Needed: 400,000 free-running front wheels a year, two for each 16 g pull-back toy car. The axis is 5 mm above the floor. Measured outward from the end face of a 3.6 mm boss, each wheel turns on a steel shoulder 2.1 mm in diameter and 2.7 mm long, under a domed head 3 mm across and 0.8 mm high. The back of the wheel well lies 0.65 mm inboard of that face, the arch has a radius of 5.8 mm, and 4.5 mm outboard is free. The wheel rolls on smooth indoor floors at up to 1.3 m/s and has to take 10 N from a child's hand.

The axis height fixes the diameter at 10 mm. The wheel neither drives nor brakes, so it needs no grip and no separate tyre: one ABS moulding does.

The load is small for a plain bearing, 10/(2.1 x 2.55) = 1.9 MPa, so the wheel runs directly on the steel. Its bore is 2.2 mm and its nave 2.55 mm long, which leaves 0.15 mm of end play under the head. A recess 4.2 mm across takes the head almost flush.

The rim is 1.1 mm thick and reaches inward past the boss face, to 0.2 mm from the well. It is 3.8 mm wide, with the inner side hollow to save plastic and avoid sinks, and a web 1.4 mm thick where it meets the nave. The outer edge is rounded. A 0.35 mm groove and three sunk fields draw a tyre and spokes on the face.

The part in CadQuery (millimetres):

```python
"""Front wheel. It turns about z, which points outward from the car's middle plane; the boss's end face is at z = 10.95."""

import cadquery as cq

WALL = 1.4
END_PLAY = 0.1
FRONT_AXLE = (29, 5)
RIVET_SHOULDER_D = 2.1
RIVET_SHOULDER = 2.7
RIVET_LEAD_IN = 0.1
RIVET_SEAT = RIVET_SHOULDER - END_PLAY  # from the face under a rivet's head to its boss
RIVET_EYE = RIVET_SEAT - END_PLAY / 2  # the length of what turns on it
WHEEL_D, WHEEL_W, WHEEL_GROOVE_D, WHEEL_RECESS_D, WHEEL_SEAT_W = 2 * FRONT_AXLE[1], (10.5, 14.3), 8.4, 4.2, 13.55
SPOKES, SPOKE_SPAN, SPOKE_DEPTH = 3, 55, 0.25


def outline(corners):
    points = [corner[:2] for corner in corners]
    face = cq.Sketch().polygon(points + points[:1])
    for u, v, radius in (corner for corner in corners if len(corner) > 2):
        face = face.reset().vertices(cq.selectors.NearestToPointSelector((u, v, 0))).fillet(radius)
    return face.reset()


def turned(profile, angle=360):
    """A body of revolution about z from corners (radius, height)."""
    return cq.Workplane("XZ").placeSketch(outline(profile)).revolve(angle, (0, 0, 0), (0, 1, 0))


def make_front_wheel():
    rim, groove, recess, hole = WHEEL_D / 2, WHEEL_GROOVE_D / 2, WHEEL_RECESS_D / 2, (RIVET_SHOULDER_D + END_PLAY) / 2
    (inner, outer), nave = WHEEL_W, WHEEL_SEAT_W - RIVET_EYE
    wheel = turned([
        (hole, nave),
        (hole + 0.9, nave),
        (hole + 0.95, WHEEL_SEAT_W - WALL),
        (rim - 1.15, WHEEL_SEAT_W - WALL + 0.4),
        (rim - 1.1, inner),
        (rim, inner),
        (rim - 0.04, outer, 0.45),
        (groove, outer),
        (groove, outer - 0.35),
        (groove - 0.3, outer - 0.35),
        (groove - 0.3, outer - 0.15),
        (recess + 0.8, outer + 0.25, 1.5),
        (recess, outer + 0.1),
        (recess - 0.1, WHEEL_SEAT_W),
        (hole + RIVET_LEAD_IN, WHEEL_SEAT_W),
        (hole, WHEEL_SEAT_W - RIVET_LEAD_IN),
    ])
    # The sunk fields between the spokes of the wheel's face.
    field = turned([
        (recess - 0.2, outer + 1),
        (recess - 0.2, outer - 0.2),
        (recess + 0.8, outer + 0.25 - SPOKE_DEPTH, 1.5),
        (groove - 0.1, outer - 0.4),
        (groove - 0.1, outer + 1),
    ], SPOKE_SPAN)
    for k in range(SPOKES):
        wheel = wheel.cut(field.rotate((0, 0, 0), (0, 0, 1), k * 360 / SPOKES))
    return wheel


result = make_front_wheel()
```
